- Closes the gearbox of a robot's left track drive, keeps grease in, and holds the outer ends of two gear pins.
- Datum: the drive shaft's axis on the housing's flat mounting face. x forward, y up, depth outward; mm.
- Output gear on the datum axis: radius 10.6, depth 1.4 to 7.4.
- Middle gear at (3.6, 13.3): radius 9.4, depth 8 to 12.5. Worm wheel at (15.9, 11.2): radius 7.5, depth 13.5 to 19.5.
- Worm above the worm wheel: radius 3.4, its axis along x at y = 21.1 and depth 16.5, from x = 12.4 to 22.4.
- Both pins are 3 across and end at depth 22.8. The outer end of the middle gear's pin is pushed sideways with about 20 N.
- Housing: 3 mm locating dowels at (10.9, 31.7) and (−17.1, 8.0); fixing points (2.4, 31.5), (−18.1, 19.5), (17.9, −5.0). Its motor wall closes the front end, near x = 27; it stands from y = 0.2 to 35.5 and reaches out to depth 22.5. Two cheeks, 1.8 thick, at its foot and top slope from there back to x = 25.6 at the mounting face.
- The chassis deck lies 1 below the axis, with a soft seal on it. The output gear dips through the deck into a low-pressure space.
- The deck's opening there reaches out to depth 10.4 and runs from x = −14 to 22.4. The seal round it is 3.5 wide and 2 thick, squeezed to 1.2. The window glass lies 16 below the axis.
- The robot's shell begins at depth 30 beside the axis, and at about 24 where it slopes in, 35 above the axis.
- Needed: 30,000 a year.

The cover is also a bearing plate: if it shifts, the gear centres shift with it. Two 3.1 mm holes on the dowels locate it, and three screws only clamp it.

ABS injection moulding gives the box, pin seats and ears in one piece. The side walls are 1.8 mm and the outer wall 2 mm.

- **Pins:** their seats end at depth 23, which leaves 0.2 mm of end play. The cover is 22.5 mm deep, so small bosses stand out over the pin ends instead of deepening the whole box.
- **Output gear:** a shallow round pocket wraps it where it dips through the deck. The pocket keeps the low pressure out of the gearbox, and the floor beside it presses on the deck's seal.
- **Front end:** it is open toward the motor wall. Its edge leans by 4°, so the mould's halves close on a slope there and do not scrape. The housing's cheeks slope alike, 0.3 mm away, and fill the wedge that the lean would leave open to the grease.

The part in build123d (millimetres):

```python
"""Left gear cover. The drive shaft's axis is at x = -37.4, y = 16; the mounting face is at z = -72, and depth runs toward -z.

The right cover is drawn first, at positive z, and then mirrored."""

import functools
import math
from build123d import *

WALL = 2
DRAFT = 1
LEAST_DRAFT = 0.6
PLAY = 0.2
LEAD_IN = 0.3
WALL_FILLET, RIB_FILLET, SEAT_FILLET = 0.9, 0.5, 0.4  # inside corners: between walls, at the roots of ribs and bosses, and where another piece lies close
MEDIUM = dict(d=2.6, length=8, head=4.9, high=2.2, pilot=2.1, clear=3, boss=5.6)
HEIGHT = 80
CHASSIS_Z = 13
DECK_Z = CHASSIS_Z + WALL
TRACK_X = 60
WELL_W = 20
BELT_PITCH, BELT_TEETH, DRIVE_TEETH, IDLER_TEETH = 5, 46, 18, 14  # T5 pitch
BELT_BACK = 1.7
DRIVE_R, IDLER_R = (n * BELT_PITCH / math.tau for n in (DRIVE_TEETH, IDLER_TEETH))
WHEELBASE = 75
for _ in range(5):  # the belt's length sets the wheelbase
    TOP_SLOPE = 2 * math.atan((DRIVE_R - IDLER_R) / WHEELBASE)
    WHEELBASE = (BELT_TEETH * BELT_PITCH - DRIVE_R * (math.pi + TOP_SLOPE) - IDLER_R * (math.pi - TOP_SLOPE)) / 2
DRIVE_AT = (-WHEELBASE / 2, DRIVE_R + BELT_BACK)
WELL_OUT = TRACK_X + WELL_W / 2
GEAR_FACE = WELL_OUT + WALL
WELL_ENDS = (-57, 54)
GEAR_PIN = (3, 23.8)
PIN_HOLD = 2.6
GEAR_PIN_Z = WELL_OUT + 1
GEAR_PIN_END = GEAR_PIN_Z + GEAR_PIN[1] + PLAY  # the gears' pins are needle rollers to DIN 5402-3, which are never too long
MODULE = 0.5
OUTPUT_MODULE = 0.6
FIRST_PINION = 14
MIDDLE_TEETH = 36
SECOND_PINION = 12
OUTPUT_TEETH = 34
MIDDLE_SPAN = (80, 84.5)
WORM_WHEEL_SPAN = (85.5, 91.5)
MIDDLE_BEARING, WORM_WHEEL_BEARING = 75, -10  # direction of each gear's axis from the one that it drives
MOTOR_WALL = (-10.6, -8.5)
GEARBOX_OUT, GEARBOX_WALL, GEARBOX_R, POCKET_OUT, POCKET_R = 94.5, 1.8, 3.3, 82, 13.2
END_LEAN = 4
FLANGE_Z = DECK_Z + 1.2
GEARBOX = [(MOTOR_WALL[0], FLANGE_Z), (MOTOR_WALL[0], 51.5), (-17, 51.5), (-26, 44.5), (-41, 42), (-51, 30), (-51, FLANGE_Z)]
GEAR_COVER_SCREWS = [(-35, 47.5), (-55.5, 35.5), (-19.5, 11)]
GEAR_COVER_DOWELS, DOWEL_D, DOWEL_PLAY = [(-26.5, 47.7), (-54.5, 24)], 3, 0.1


def polar(r, degrees, about=(0, 0)):
    return (about[0] + r * math.cos(math.radians(degrees)), about[1] + r * math.sin(math.radians(degrees)))


def lean(height, degrees=DRAFT):
    return abs(height) * math.tan(math.radians(degrees))


MIDDLE_AT = polar(OUTPUT_MODULE * (OUTPUT_TEETH + SECOND_PINION) / 2, MIDDLE_BEARING, DRIVE_AT)
WORM_WHEEL_AT = polar(MODULE * (MIDDLE_TEETH + FIRST_PINION) / 2, WORM_WHEEL_BEARING, MIDDLE_AT)
ON_BASE = (Align.CENTER, Align.CENTER, Align.MIN)


def pull(sketch, start, end, draft=DRAFT, mode=Mode.ADD, on=Location()):
    """Extrudes a sketch from one height to another; it narrows on its way by the draft."""
    for face in sketch.faces():
        face = face if face.normal_at().Z * (end - start) > 0 else -face
        extrude(on * Pos(0, 0, start) * face, amount=abs(end - start), taper=draft, mode=mode)


def posts(places, d, root, tip, draft=DRAFT, mode=Mode.ADD, on=Location()):
    """Round posts or pockets, d across at the tip and wider toward the root."""
    wide = d / 2 + lean(tip - root, draft)
    with Locations(*[on * Pos(x, y, min(root, tip)) for x, y in places]):
        if draft:
            Cone(*((wide, d / 2) if tip > root else (d / 2, wide)), abs(tip - root), align=ON_BASE, mode=mode)
        else:
            Cylinder(d / 2, abs(tip - root), align=ON_BASE, mode=mode)


def holes(places, d, mouth, end, lead_in=0, on=Location()):
    """Straight holes, with a chamfer at the mouth if asked."""
    posts(places, d, mouth, end, 0, Mode.SUBTRACT, on)
    if lead_in:
        posts(places, d, mouth, mouth + math.copysign(lead_in, end - mouth), 45, Mode.SUBTRACT, on)


def polygon(points, radius=0):
    with BuildSketch(mode=Mode.PRIVATE) as sketch:
        with BuildLine():
            Polyline(*points, close=True)
        make_face()
        if radius:
            fillet(sketch.vertices(), radius)
    return sketch.sketch


def rectangle(x0, x1, y0, y1, radius=0):
    return polygon([(x0, y0), (x1, y0), (x1, y1), (x0, y1)], radius)


def slot(a, b, width):
    with BuildSketch(mode=Mode.PRIVATE) as sketch:
        with Locations(Pos((a[0] + b[0]) / 2, (a[1] + b[1]) / 2) * Rot(0, 0, math.degrees(math.atan2(b[1] - a[1], b[0] - a[0])))):
            SlotCenterToCenter(math.dist(a, b), width)
    return sketch.sketch


def roots(piece, z, way=1):
    """The inside corners in which walls, ribs and bosses rise from a floor at that height; with way = -1, in which they hang from it."""
    floors = piece.faces().filter_by(Plane.XY).filter_by(lambda face: abs(face.center().Z - z) < 0.001 and face.normal_at().Z * way > 0)
    rims = set(floors.edges())
    return ShapeList(edge for face in piece.faces() for edge in face.edges() if edge in rims and (face.center().Z - z) * way > 0.01)


def round_posts(piece, places, root, tip, radius=RIB_FILLET):
    """Fillets the roots of the free-standing posts at those places."""
    circles = roots(piece, root, math.copysign(1, tip - root)).filter_by(GeomType.CIRCLE)
    fillet(circles.filter_by(lambda edge: any(math.dist(tuple(edge.arc_center)[:2], at) < 0.001 for at in places)), radius)


def gear_cover_ears():
    return [slot(at, root, 7.5) for at, root in zip(GEAR_COVER_SCREWS + GEAR_COVER_DOWELS, [(-35, 38), (-46, 27), (-28, 12.5), (-33, 45), (-48, 24)])]


def pin_seat(at, d, mouth, floor):
    """Straight where it holds the pin's end, and drafted from there."""
    holes([at], d, mouth, floor, LEAD_IN)
    if abs(floor - mouth) > PIN_HOLD + 2 * LEAD_IN:
        posts([at], d, mouth, floor + math.copysign(PIN_HOLD, mouth - floor), LEAST_DRAFT, Mode.SUBTRACT)


def beyond_gear_cover(gap=0):
    """All that lies past the gear cover's open end, which leans away from the motor wall toward the mounting face."""
    end, far = MOTOR_WALL[0] + gap, WELL_ENDS[1]
    section = polygon([(end - lean(GEARBOX_OUT - GEAR_FACE, END_LEAN), GEAR_FACE), (far, GEAR_FACE), (far, GEARBOX_OUT), (end, GEARBOX_OUT)])
    with BuildPart(mode=Mode.PRIVATE) as beyond:
        extrude(Plane.XZ * section, amount=HEIGHT, both=True)
    return beyond.part


def gearbox_outline(inward=0):
    """The gear cover's side view, drawn on past its open end."""
    with BuildSketch(mode=Mode.PRIVATE) as sketch:
        add(polygon([(x + 2 * GEARBOX_R if x == MOTOR_WALL[0] else x, y) for x, y in GEARBOX]))
        if inward:
            offset(amount=-inward, kind=Kind.INTERSECTION)
        fillet(sketch.vertices(), GEARBOX_R - inward)
    return sketch.sketch


@functools.cache
def make_right_gear_cover():
    inside, pocket_floor = GEARBOX_OUT - WALL, POCKET_OUT - WALL
    with BuildPart() as room:
        pull(gearbox_outline(GEARBOX_WALL), GEAR_FACE, inside, LEAST_DRAFT)
        fillet(room.edges().group_by(Axis.Z)[-1], WALL_FILLET)
    with BuildPart() as pocket:
        posts([DRIVE_AT], 2 * (POCKET_R - WALL), GEAR_FACE, pocket_floor)
        fillet(pocket.edges().group_by(Axis.Z)[-1], WALL_FILLET)
    with BuildPart() as cover:
        pull(gearbox_outline(), GEAR_FACE, GEARBOX_OUT, LEAST_DRAFT)
        fillet(cover.edges().group_by(Axis.Z)[-1], WALL_FILLET + GEARBOX_WALL)
        pull(rectangle(WELL_ENDS[0] - 5, GEARBOX[-1][0] + GEARBOX_R + 1, FLANGE_Z, FLANGE_Z + GEARBOX_WALL), GEAR_FACE, POCKET_OUT + 4.5, LEAST_DRAFT)
        fillet(cover.edges(Select.NEW).sort_by(SortBy.LENGTH)[-1], WALL_FILLET)
        posts([DRIVE_AT], 2 * POCKET_R - 0.4, GEAR_FACE, POCKET_OUT)
        fillet(roots(cover, POCKET_OUT), SEAT_FILLET)
        for ear in gear_cover_ears():
            pull(ear, GEAR_FACE, GEAR_FACE + WALL, 0)
        for hollow in (room.part, pocket.part, beyond_gear_cover()):
            add(hollow, mode=Mode.SUBTRACT)
        for at, tip in ((MIDDLE_AT, MIDDLE_SPAN[1] + PLAY), (WORM_WHEEL_AT, WORM_WHEEL_SPAN[1] + PLAY)):
            for root, end, draft in ((inside, tip, DRAFT), (GEARBOX_OUT, GEAR_PIN_END + 1.4, 10)):
                posts([at], GEAR_PIN[0] + 3, root, end, draft)
                round_posts(cover, [at], root, end)
            pin_seat(at, GEAR_PIN[0], tip, GEAR_PIN_END)
        holes(GEAR_COVER_SCREWS, MEDIUM["clear"], GEAR_FACE, GEAR_FACE + WALL)
        holes(GEAR_COVER_DOWELS, DOWEL_D + DOWEL_PLAY, GEAR_FACE, GEAR_FACE + WALL, LEAD_IN)
    return cover.part


right = make_right_gear_cover()

with BuildPart() as left:
    add(right)
    mirror(about=Plane.XY, mode=Mode.REPLACE)

result = left.part
```
